A forearm lies in a padded steel trough that is closed above by a strap. The trough's sides are too low to hold the strap up, so an extension is needed. Heights are from the trough's underside.

- Trough: 2 mm thick, 88 mm wide inside, lower corners of 34 mm radius, sides 46 mm high, 48 mm long.
- Two M4 button heads, 7.6 mm across, stand on its floor, 18 mm apart along the arm.
- One 3 mm rivet a side, at 40 mm, goes through trough, extension and strap.
- The strap is 50 mm wide, lies inside and runs to a buckle at 105 mm. One end closes on the extension's outside with hook tape.
- The open cuff must stand up by itself and spread to about 80 mm at the top for the arm to enter.
- The arm's 22 N rests on the trough.
- Skin contact is possible; 200 a year.

The piece has to be a spring more than a support, since the trough takes the weight. I cut a strip of 1 mm ABS and bend it hot over a form. That needs only a simple former, and ABS has no cold edge against skin.

The band lies against the trough's inside, follows its corners and carries on up to 100 mm. There it curls inward with the same 34 mm radius and leaves about 51 mm open. To let the arm in, each side bends out some 15 mm over a free length of 60 mm. The strain is 1.5 × 1 × 15 / 60² = 0.6%, which ABS springs back from.

It is 42 mm wide, so its edges stay inside the trough's 48 mm and under the strap's 50. Two 9 mm holes clear the screw heads, which lets the band lie flat. Holes of 3.2 mm take the rivets.

The part in CadQuery (millimetres):

```python
"""Cuff band."""

import math
import cadquery as cq

CUFF_WIDTH = 88
CUFF_HEIGHT = 102
CUFF_RADIUS = 34
CUFF_SIDE = 46
CUFF_PAD = 86
CUFF_T = 2
CUFF_BOLTS = (-9, 9)
RIVET_D = 3
RIVET_DOWN = 6
STRAP_HOLE = 9
CUFF_BAND_L = 42
CUFF_BAND_T = 1
BAND_WRAP = 62


def polar(radius, angle):
    return radius * math.cos(math.radians(angle)), radius * math.sin(math.radians(angle))


def rivet_holes(d):
    return (
        cq.Workplane("XZ", origin=(0, 0, CUFF_SIDE - RIVET_DOWN))
        .circle(d / 2)
        .extrude(CUFF_WIDTH / 2 + CUFF_T, both=True)
    )


def cuff_layer(inset, thick, length):
    """A loop round the arm whose outside lies so far inside the shell."""
    outside, inside = (
        cq.Workplane("XY", origin=(0, 0, CUFF_T + CUFF_HEIGHT / 2))
        .box(length, CUFF_WIDTH - 2 * depth, CUFF_HEIGHT - 2 * depth)
        .edges("|X")
        .fillet(CUFF_RADIUS - depth)
        for depth in (inset, inset + thick)
    )
    return outside.cut(inside)


def open_top(wrap):
    """What takes off a loop's top, from so many degrees up its upper bends."""
    y, z = CUFF_WIDTH / 2 - CUFF_RADIUS, CUFF_T + CUFF_HEIGHT - CUFF_RADIUS
    dy, dz = polar(2 * CUFF_RADIUS, wrap)
    return (
        cq.Workplane("YZ")
        .polyline([(y, z), (y + dy, z + dz), (-y - dy, z + dz), (-y, z)])
        .close()
        .extrude(CUFF_PAD, both=True)
    )


strap_holes = (
    cq.Workplane("XY")
    .pushPoints([(x, 0) for x in CUFF_BOLTS])
    .circle(STRAP_HOLE / 2)
    .extrude(CUFF_T + 2 * CUFF_BAND_T)
)

result = (
    cuff_layer(0, CUFF_BAND_T, CUFF_BAND_L)
    .cut(open_top(BAND_WRAP))
    .cut(strap_holes)
    .cut(rivet_holes(RIVET_D + 0.2))
)
```
